- One of two folding blades of a drone's right rotor, which turns clockwise seen from above.
- Datum: the blade's upright pivot, 55 mm from the rotor shaft.
- The pivot runs in a metal liner, 20 mm outside, bonded into the blade. Thrust washers of 32 mm leave 16 mm of height.
- The twin's pivot is 110 mm away. Folded, both blades lie side by side, pointing the same way.
- Hover: the pair lifts 235 N at 2,100 rpm for at most 13.5 N m.
- Full speed: 2,800 rpm, 220 N of lift a blade, about 6 kN of pull at the pivot.
- Each blade must take a small trimming weight near its root.
- Wet crops, sun, spray, stones.
- 4,000 a year; any two must match.

Lift for little torque calls for a large disc. A tip radius of 597 mm needs 10 N m at the ideal in hover, which leaves 3.5 for drag. The widest chord is 108 mm, so folded twins pass within their 110 mm.

Pitch is 457 mm. From a radius of 230 mm outward I add 1.8°, the twist that load is expected to take out. The blade rises 2.3° toward the tip, so that the pull of spin works against lift's bending at the root. Sections are thick at the nose and thin at the tail, which keeps the mass forward against flutter.

The eye is 46 mm across. Solid, its wall would be 13 mm and would sink in the mould, so a groove from below parts it into two straps of about 5 mm under one web. It is to be proved at twice its pull.

Moulding in PBT-GF30 repeats shape and weight, and the material stays stiff when wet. A boss 37 mm out takes the trimming screw.

CAD program (build123d, mm):

```python
"""Right blade."""

import math
from functools import cache
from build123d import *

PROP_R, BLADE_PIVOT, PROP_PITCH = 597, 55, 457
BLADE_T = 16
CONING = 2.3
CAMBER = 0.05
EYE_D = 46
EYE_BUSH = 20
BALANCE_AT = (37, 8.8)
STRAP_R, STRAP_GAP, STRAP_WEB, STRAP_END = 15.6, 2.6, 3.2, (29, 13.5)  # a groove from below parts the eye's wall into two straps under one web
BLADE_ROWS = [(62, 20.8, 20.8, 4), (84, 21, 29, 5.2), (110, 23, 44, 5.8), (140, 27, 69, 6.4), (175, 29, 79, 6.4), (230, 29, 72, 6.4), (300, 27, 64, 6.4), (380, 25, 55, 6.2), (460, 22, 46, 5.2), (530, 18, 38, 4.1), (570, 15, 32, 3.4), (588, 7, 28, 2.7), (PROP_R, -6, 24, 2.2)]  # radius, ahead of and behind the pivot line, thickness
FAIRING_ROWS = [(3, 22.6, 8, -8), (20, 20.8, 8, -8), (29, 18, 8.6, -7.6), (33, 15.2, 8.8, -7.3), (42, 13.2, 8.8, -6.2), (62, 8.6, 8.8, -1.5), (82, 3, 8.2, 4.6)]  # station, half width, top, bottom
FAIRING_ROOM = [(2, 9.8, 5), (20, 10.1, 5), (32, 10.1, 5.5), (42, 8.7, 5.8), (62, 5.1, 5.8), (78, 2, 2)]  # station, half width, ceiling
WIND_UP, WIND_UP_R = 1.8, (140, 230)  # the moulded pitch is steeper by what spin and lift twist out of it; the radii between which this sets in
CUT = Mode.SUBTRACT
ASIDE = Mode.PRIVATE
X, Y, Z = Vector(1, 0, 0), Vector(0, 1, 0), Vector(0, 0, 1)


def tan(degrees):
    return math.tan(math.radians(degrees))


def twin(half):
    """A whole outline from its half on the positive side."""
    return half + [(-p[0], *p[1:]) for p in reversed(half) if p[0]]


def point(frame, x, y, z):
    return (frame * Pos(x, y, z)).position


def way(frame, v):
    return point(frame, *v) - frame.position


def sketch(points, axis="z", at=0, inset=0, frame=Location()):
    """A face across an axis, through corners (a, b) or (a, b, radius), drawn in by inset."""
    flat = [Vector(p[0], p[1]) for p in points]
    sense = math.copysign(1, sum(a.cross(b).Z for a, b in zip(flat, flat[1:] + flat[:1])))
    lift = {"x": lambda v: Vector(at, v.X, v.Y), "y": lambda v: Vector(v.X, at, v.Y), "z": lambda v: Vector(v.X, v.Y, at)}[axis]
    corners = []
    for k, p in enumerate(flat):
        a, b = (p - flat[k - 1]).normalized(), (flat[(k + 1) % len(flat)] - p).normalized()
        p = p + (Z.cross(a) + Z.cross(b)) * (sense * inset / (1 + a.dot(b)))
        turn = math.atan2(a.cross(b).Z, a.dot(b))
        if len(points[k]) > 2 and points[k][2]:
            r = max(points[k][2] - inset * sense * math.copysign(1, turn), 0.3)
            reach = r * math.tan(abs(turn) / 2)
            corners.append([p - a * reach, p + (b - a).normalized() * (r / math.cos(turn / 2) - r), p + b * reach])
        else:
            corners.append([p])
    edges = []
    for here, there in zip(corners, corners[1:] + corners[:1]):
        if len(here) == 3:
            edges.append(Edge.make_three_point_arc(*map(lift, here)))
        if (here[-1] - there[0]).length > 1e-5:
            edges.append(Edge.make_line(lift(here[-1]), lift(there[0])))
    return frame * Face(Wire(edges))


def pad(points, axis, start, end, draft=0, inset=0, frame=Location(), mode=Mode.ADD):
    """Extrudes an outline along an axis from start to end, leaning in by the draft."""
    face = sketch(points, axis, start, inset, frame)
    if draft:
        return loft([face, sketch(points, axis, end, inset + abs(end - start) * tan(draft), frame)], ruled=True, mode=mode)
    return extrude(face, amount=abs(end - start), dir=way(frame, {"x": X, "y": Y, "z": Z}[axis] * (end - start)), mode=mode)


def turned(profile, frame=Location(), mode=Mode.ADD):
    """Revolves an outline of (radius, height) about the frame's z."""
    return revolve(sketch(profile, "y", frame=frame), Axis(frame.position, way(frame, Z)), mode=mode)


def post(at, along, d, length, draft=0, mode=Mode.ADD):
    """A round boss or bore from a point, narrowing by the draft."""
    return turned([(0, 0), (d / 2, 0), (d / 2 - length * tan(draft), length), (0, length)], Plane(at, z_dir=along).location, mode)


def blade_camber(row, f):
    """The point at the share f of a row's chord, from the leading edge: twisted to the pitch, coned so that spin offsets lift at the root, drooping at the tip."""
    r, ahead, behind, _ = row
    twist = math.atan(PROP_PITCH / (2 * math.pi * max(r, 175))) * min((r - BLADE_ROWS[0][0]) / 76, 1)
    twist += math.radians(WIND_UP) * min(max(r - WIND_UP_R[0], 0) / (WIND_UP_R[1] - WIND_UP_R[0]), 1)
    y = ahead - f * (ahead + behind)
    camber = 4 * CAMBER * f * (1 - f) * (ahead + behind) * min((r - BLADE_ROWS[0][0]) / 76, 1)
    return Vector(r - BLADE_PIVOT, y, y * math.tan(twist) + camber + (r - BLADE_ROWS[0][0]) * tan(CONING) - 18 * (max(r - 530, 0) / (PROP_R - 530)) ** 3)


def blade_section(row):
    """Thick at the nose and thin at the tail, so that its mass lies forward and it doesn't flutter."""
    shares = (0, 0.04, 0.12, 0.3, 0.5, 0.75, 1)
    half = [0.45 + (row[3] / 2 - 0.45) * k for k in (0.2, 0.72, 1, 0.97, 0.62, 0.22, 0)]
    upper, lower = ([blade_camber(row, f) + Z * (h * side) for f, h in zip(shares, half)] for side in (1, -1))
    nose, tail = blade_camber(row, 0) + Y * 0.4, blade_camber(row, 1) - Y * 0.3
    edges = [Edge.make_spline(side, parameters=list(shares)) for side in (upper, lower)]
    return Face(Wire([edges[0], Edge.make_line(upper[-1], tail), Edge.make_line(tail, lower[-1]), edges[1], Edge.make_line(lower[0], nose), Edge.make_line(nose, upper[0])]))


def blade_level(x, y):
    """The height of the blade's middle over a point near its root."""
    r = max(x + BLADE_PIVOT, BLADE_ROWS[0][0])
    a, b = next((a, b) for a, b in zip(BLADE_ROWS, BLADE_ROWS[1:]) if r <= b[0])
    inner, outer = (blade_camber(row, (row[1] - y) / (row[1] + row[2])).Z for row in (a, b))
    return inner + (outer - inner) * (r - a[0]) / (b[0] - a[0])


def blade_bore():
    return post((0, 0, -BLADE_T / 2), Z, EYE_BUSH + 0.35, BLADE_T, 0.55, ASIDE)


def strap_groove():
    end, half = STRAP_END
    outer, inner = ([(end, half + gap, 1.15), (16, STRAP_R + gap - 0.3, 20), (-STRAP_R - gap, STRAP_R + gap, STRAP_R + gap - 0.3)] for gap in (STRAP_GAP, 0))
    outer, inner = (side + [(x, -y, r) for x, y, r in side[::-1]] for side in (outer, inner))
    return pad(outer + inner[::-1], "z", -BLADE_T / 2 - 1, BLADE_T / 2 - STRAP_WEB, 1, -0.1, mode=ASIDE)


@cache
def make_left_blade():
    """Turns anticlockwise, seen from above. Two give 440 N at 2,800 rpm for 23 N m, and flutter only from 3,400.
    The walls of the fairing, which is open below, run round the eye's bush as a double strap."""
    r, h = EYE_D / 2, BLADE_T / 2
    fairing = [[(w, blade_level(x, w)), (w - 0.4, top, 1.2), (0.4 - w, top, 1.2), (-w, blade_level(x, -w)), (0.3 - w, low), (w - 0.3, low)] for x, w, top, low in FAIRING_ROWS]
    with BuildPart() as blade:
        loft([blade_section(row) for row in BLADE_ROWS], ruled=True)
        turned([(0, h), (r - 0.15, h), (r, 0), (r - 0.15, -h), (0, -h)])
        loft([sketch(section, "x", row[0]) for section, row in zip(fairing, FAIRING_ROWS)], ruled=True)
        loft([sketch(twin([(w + 0.2, -h - 2), (w, top, w / 4)]), "x", x) for x, w, top in FAIRING_ROOM], ruled=True, mode=CUT)
        add([blade_bore(), strap_groove()], mode=CUT)
        post((BALANCE_AT[0], 0, 7), -Z, 8.4, 10, 1)
        post((BALANCE_AT[0], 0, BALANCE_AT[1]), -Z, 3.4, 10, mode=CUT)
    return blade.part


left = make_left_blade()
about = Plane.XZ

with BuildPart() as piece:
    add(mirror(left, about, mode=ASIDE))

result = piece.part
```
